Spent grease runs down inside a hollow press ram and must not drip onto the workpieces, so the ram's nose needs a removable closure. Measured inward from the ram's front face, a 95 mm recess runs to 15.15 mm, with the tool's spigot in its first 8 mm and a bore circlip from 8.15 to 11.15 mm; from there an 85 mm honed bore continues, its first 2 mm a lead-in cone, and the nearest moving part inside comes to 33 mm. The closure carries little more than the weight of the grease, since the tool bears on the ram's face. It is drawn from the front at each service, indoors, and 120 are made a year.

There is hardly any load, so sealing and removal shape this part. It is turned from C45 and phosphated.

A rim of 94.8 mm, 4 mm thick, fills the space between the recess's floor and the circlip. Behind it a spigot of 84.9 mm enters the bore, and the whole is 12 mm long, well clear of the moving part.

The spigot carries an 80 x 2.5 O-ring in a groove 81 mm in diameter and 3.3 mm wide. In the 85 mm bore that leaves 2 mm for the cord, so it is squeezed by a fifth. The groove starts 6.5 mm from the front, which puts the ring beyond the lead-in cone.

For removal there is an M3 thread 25 mm from the centre. It is blind, with more than 2 mm of steel behind the drill's tip, so the puller's hole cannot leak.

The model, in FreeCAD:

```python
"""Ram plug. z runs rearward, into the ram, from the plug's front, which lies 11.15 mm inward from the ram's front face."""

import FreeCAD as App
import Part
from FreeCAD import Vector

EDGE = 0.5
RUNNING_PLAY = 0.1
PITCH = {3: 0.5, 4: 0.7, 5: 0.8, 6: 1, 8: 1.25, 10: 1.5, 12: 1.75}
TAP_DRILL = {3: 2.5, 4: 3.3, 5: 4.2, 6: 5, 8: 6.8, 10: 8.5, 12: 10.2}
RAM_BORE = 85
RECESS_D = 95
PLUG_T = 4
PLUG_L = 12
PLUG_GROOVE_D, PLUG_GROOVE_W, PLUG_GROOVE_Z = 81, 3.3, 6.5  # squeezes the O-ring by a fifth
PLUG_HOLE_R, PLUG_HOLE_AT = 25, 90
PLUG_THREAD, PLUG_THREAD_DEPTH = 3, 7  # the hole is blind, and takes the screw that draws the plug


def bolt_circle(d, count, z=0, start=0, forward=False):
    """Places on a circle, facing rearward or forward."""
    seat = App.Placement(Vector(d / 2, 0, z), App.Rotation(Vector(1, 0, 0), 180 if forward else 0))
    return [App.Placement(Vector(0, 0, 0), App.Rotation(Vector(0, 0, 1), start + 360 * k / count)) * seat
            for k in range(count)]


def profile(*points):
    """Half the section of a turned piece, from (diameter, z) pairs."""
    corners = [Vector(d / 2, 0, z) for d, z in points]
    return Part.Face(Part.makePolygon(corners + corners[:1]))


def tapped(d, depth):
    """The room of a blind tapped hole below z = 0, drilled three pitches deeper."""
    core, floor = TAP_DRILL[d], depth + 3 * PITCH[d]
    half = profile((0, 0), (d, 0), (d, -depth), (core, -depth), (core, -floor), (0, -floor - 0.3 * core))
    return half.revolve(Vector(0, 0, 0), Vector(0, 0, 1), 360)


PLUG_HOLE = bolt_circle(2 * PLUG_HOLE_R, 1, start=PLUG_HOLE_AT, forward=True)[0]

rim, spigot, groove_end = RECESS_D - 2 * RUNNING_PLAY, RAM_BORE - RUNNING_PLAY, PLUG_GROOVE_Z + PLUG_GROOVE_W
plug = profile(
    (0, 0), (rim - 2 * EDGE, 0), (rim, EDGE), (rim, PLUG_T - EDGE), (rim - 2 * EDGE, PLUG_T), (spigot, PLUG_T),
    (spigot, PLUG_GROOVE_Z), (PLUG_GROOVE_D, PLUG_GROOVE_Z), (PLUG_GROOVE_D, groove_end), (spigot, groove_end),
    (spigot, PLUG_L - EDGE), (spigot - 2 * EDGE, PLUG_L), (0, PLUG_L),
).revolve(Vector(0, 0, 0), Vector(0, 0, 1), 360)
plug = plug.cut(tapped(PLUG_THREAD, PLUG_THREAD_DEPTH).transformed(PLUG_HOLE.toMatrix()))

result = plug
Part.show(result)
```
